- Carries a siren's crank arm, and drives its gear train through a ratchet.
- Datum: z = 0 at the main wheel's front face, rising toward the user.
- Main wheel: 12 mm bore, z 0 to 6; it runs freely on the shaft when coasting.
- Ratchet: z 6.1 to 11.1; 15.2 mm bore with two flats 12.4 mm apart.
- Two bronze bushes, 15 mm bore and 8 mm long, with outer faces at z 11.2 and 31.7.
- Crank arm: 4 mm thick, front face at z 34.2, with a 12 mm square hole; held by an M6 x 12 screw over a 3 mm washer.
- Another shaft ends at z -2.8.
- Load: 150 N across the grip, at 67 mm radius and z 87.
- The shaft must go in from the user's side.
- 10,000 a year.

Every seat is round or milled on one axis, so the shaft is turned from 11SMnPb30 bar, with the journals cut in one chucking. It is zinc-plated except on the journals.

Diameters fall toward the front, so it enters from behind: 14.95 mm in the bushes, flats 12.2 mm apart for the ratchet, 11.95 mm under the wheel. A circlip groove in front of the wheel keeps the train on. The front end stops 0.7 mm short of the next shaft.

The grip's overhang loads the outer bush with 150 x 72 / 12.5 = 864 N, or 7 MPa. The 10 Nm torque presses the ratchet's flats with about 160 MPa at their edges.

A 24 mm collar runs 0.1 mm clear of the outer bush and gives the arm a broad seat. The square is 3.7 mm long in a 4 mm arm, so the screw clamps the arm and not the shaft's end.

The part in CadQuery (millimetres):

```python
"""Crank shaft. It goes in from behind, so that the arm can be clamped on a broad collar; a circlip keeps the wheel on.

The main wheel's front face, the brief's z = 0, lies here at z = 72.3 (WHEEL_AT); both rise toward the user.
"""

import cadquery as cq

PLAY = 0.05
CLIP_GROOVE = 1.1
CRANK_SHAFT_AT, WHEEL_AT, RATCHET_AT, JOURNAL_END, ARM_AT = 70.2, 72.3, 78.4, 104.1, 106.5
ARM_COLLAR, WHEEL_BORE, JOURNAL_D = 24, 12, 15
WHEEL_CLIP_D, WHEEL_CLIP_END = 11.5, WHEEL_AT - 0.1  # DIN 471 groove for a 12 mm shaft
RATCHET_FLATS = 12.2
ARM_SQUARE = 12
SQUARE_D = 16
ARM_TAP = 11
RATCHET_T = 5
SEAT_L = 3.7
CRANK_SHAFT_END = ARM_AT + SEAT_L


def round_bar(d, z0, z1):
    """A boss, shank or hole of diameter d from z0 to z1."""
    return cq.Workplane("XY", origin=(0, 0, z0)).circle(d / 2).extrude(z1 - z0)


def flatted(d, flats, z0, z1, square=False):
    """A round bar with two flats, or four."""
    block = cq.Workplane("XY", origin=(0, 0, z0)).rect(flats if square else d + 1, flats).extrude(z1 - z0)
    return round_bar(d, z0, z1).intersect(block)


def ring(outer, bore, z0, z1):
    return cq.Workplane("XY", origin=(0, 0, z0)).circle(outer / 2).circle(bore / 2).extrude(z1 - z0)


result = (
    round_bar(WHEEL_BORE - PLAY, CRANK_SHAFT_AT, RATCHET_AT)
    .cut(ring(JOURNAL_D, WHEEL_CLIP_D, WHEEL_CLIP_END - CLIP_GROOVE, WHEEL_CLIP_END))
    .union(flatted(JOURNAL_D - PLAY, RATCHET_FLATS, RATCHET_AT, RATCHET_AT + RATCHET_T))
    .union(round_bar(JOURNAL_D - PLAY, RATCHET_AT + RATCHET_T, JOURNAL_END))
    .union(round_bar(ARM_COLLAR, JOURNAL_END, ARM_AT))
    .union(flatted(SQUARE_D, ARM_SQUARE - PLAY, ARM_AT, CRANK_SHAFT_END, square=True))
    .cut(round_bar(6, CRANK_SHAFT_END - ARM_TAP, CRANK_SHAFT_END))
)
```
